The brush roller of a robot vacuum is driven at one end by a belt, and this is the wheel that the belt turns. Measure outward from the roller-side face of its ball bearing (10 × 19 × 5 mm).

The belt has round teeth at 2 mm pitch, is 6 mm wide and runs from 11 to 17 mm. It comes from a 16-tooth pulley and must be slowed to half. A fixed acetal cover lies from 18.8 to 20.8 mm, with a 4.2 mm hole on the axis. A rib on it follows the belt's outer edge, reaches in to 17.7 mm and keeps the belt on. The roller ends in a cross, 6.9 mm over its ribs, each 2.2 mm thick. It reaches from -2 to 4.5 mm and is parallel up to 1.5 mm. Owners tilt the roller out by hand, so the cross must slip in and out. In assembly the belt goes on last, from the cover's side. Torque is 0.05 N·m at 1,100 rpm, and 0.14 in a jam. We build 100,000 robots a year.

Half speed from 16 teeth means 32, about 19.9 mm across. I mould it in acetal, which wears well against a belt, and part the mould under the flange.

The only flange is on the bearing side, 21.9 mm across, so the belt can slide on from outside. The teeth end at 17.3 mm, 0.4 mm short of the cover's rib. A 10.03 mm journal presses into the bearing. The belt pulls well outboard of that single bearing, so a 4 mm stub runs in the cover's hole and stops the wheel tilting. Both are acetal, which squeaks and wears when it runs dry on itself, so the stub gets a thin film of silicone grease with PTFE at assembly. It goes on after the belt, which has to pass over the stub and must stay clean.

The journal is hollow, with a cross-shaped socket 0.22 mm larger all round than the roller's ribs. That play lets the cross turn more than 3° before it drives, so the ribs press with their outer edges, not flat. In a jam, 0.14 N·m over four edges at 3.45 mm radius is 10 N each. At 40 MPa, below acetal's yield of about 65 MPa, 0.25 mm² of each edge carries that, so the edges only bed in by about 0.02 mm. The wall outside the ribs' corners is still 1.1 mm. The outer face is dished 5.3 mm deep, to avoid a thick lump that would sink.

CAD program (CadQuery, mm):

```python
"""Roller pulley. Its flange lies on the inner side, so that the belt slides on and off.

z points outward, to the cover; z = 0 is the middle of the bearing, 2.5 outward of its roller-side face.
"""

import math
import cadquery as cq

DRAFT = 0.5
CASE_FLOOR = 2.5
BELT_PITCH = 2
BELT_W = 6
BELT_Z = 8.5
PULLEY_TEETH = (16, 32)
BELT_TOP = 18.3
SPLINE = (6.9, 2.2)
SPLINE_PLAY = 0.22


def polar(r, angle):
    return r * math.cos(math.radians(angle)), r * math.sin(math.radians(angle))


def narrowing(height, draft=DRAFT):
    return height * math.tan(math.radians(draft))


def toothed(plane, teeth, flank):
    """The outline of a wheel whose tooth has the flank [(radius, half angle), ...] from root to tip; tooth 0 lies on +x."""
    step = 360 / teeth
    root, root_angle = flank[0]
    wire = plane.moveTo(*polar(root, -root_angle))
    for k in range(teeth):
        rise, fall = ([polar(r, k * step + s * a) for r, a in flank] for s in (-1, 1))
        wire = (
            wire.threePointArc(rise[1], rise[2])
            .threePointArc(polar(flank[2][0], k * step), fall[2])
            .threePointArc(fall[1], fall[0])
        )
        if k < teeth - 1:
            wire = wire.lineTo(*polar(root, (k + 1) * step - root_angle))
    return wire.close()


def pulley_r(teeth):
    return teeth * BELT_PITCH / (2 * math.pi) - 0.254


def pulley(plane, teeth):
    """Grooves for a round-toothed belt of 2 mm pitch (GT2)."""
    r = pulley_r(teeth)
    return toothed(plane, teeth, [(r - down, 180 / teeth - math.degrees(half / r)) for down, half in ((0.75, 0.2), (0.45, 0.52), (0, 0.66))])


def spline(z0, z1, grow=0):
    across_ribs, rib = (size + 2 * grow for size in SPLINE)
    plane = cq.Workplane("XY", origin=(0, 0, z0))
    return (
        plane.rect(across_ribs, rib).extrude(z1 - z0, taper=DRAFT)
        .union(plane.rect(rib, across_ribs).extrude(z1 - z0, taper=DRAFT))
    )


flange, end = BELT_Z - 1.5, BELT_Z + BELT_W + 0.3
flange_r = pulley_r(PULLEY_TEETH[1]) + 1

teeth = pulley(cq.Workplane("XY", origin=(0, 0, BELT_Z - 0.3)), PULLEY_TEETH[1]).extrude(end - BELT_Z + 0.3)

hub = (
    cq.Workplane("XZ")
    .polyline([
        (0, -4),
        (10.03 / 2, -4),
        (10.03 / 2, CASE_FLOOR),
        (12.6 / 2 - narrowing(flange - CASE_FLOOR), CASE_FLOOR),
        (12.6 / 2, flange),
        (flange_r, flange),
        (flange_r, BELT_Z - 0.3),
        (0, BELT_Z - 0.3),
    ])
    .close()
    .revolve(360, (0, 0), (0, 1))
)

# the stub runs in the acetal cover: silicone grease with PTFE, put on after the belt
stub = cq.Workplane("XY", origin=(0, 0, end)).circle(4 / 2).extrude(BELT_TOP - end)

slope = narrowing(end - BELT_Z - 1, 1)
recess = (
    cq.Workplane("XZ")
    .polyline([
        (4 / 2, end),
        (14.6 / 2, end),
        (14.6 / 2 - slope, BELT_Z + 1),
        (4 / 2 + slope, BELT_Z + 1),
    ])
    .close()
    .revolve(360, (0, 0), (0, 1))
)

wheel = (
    hub.union(teeth)
    .union(stub)
    .cut(recess)
    .cut(spline(-4, flange - 0.5, SPLINE_PLAY))  # the socket drives the roller
)

result = wheel
```
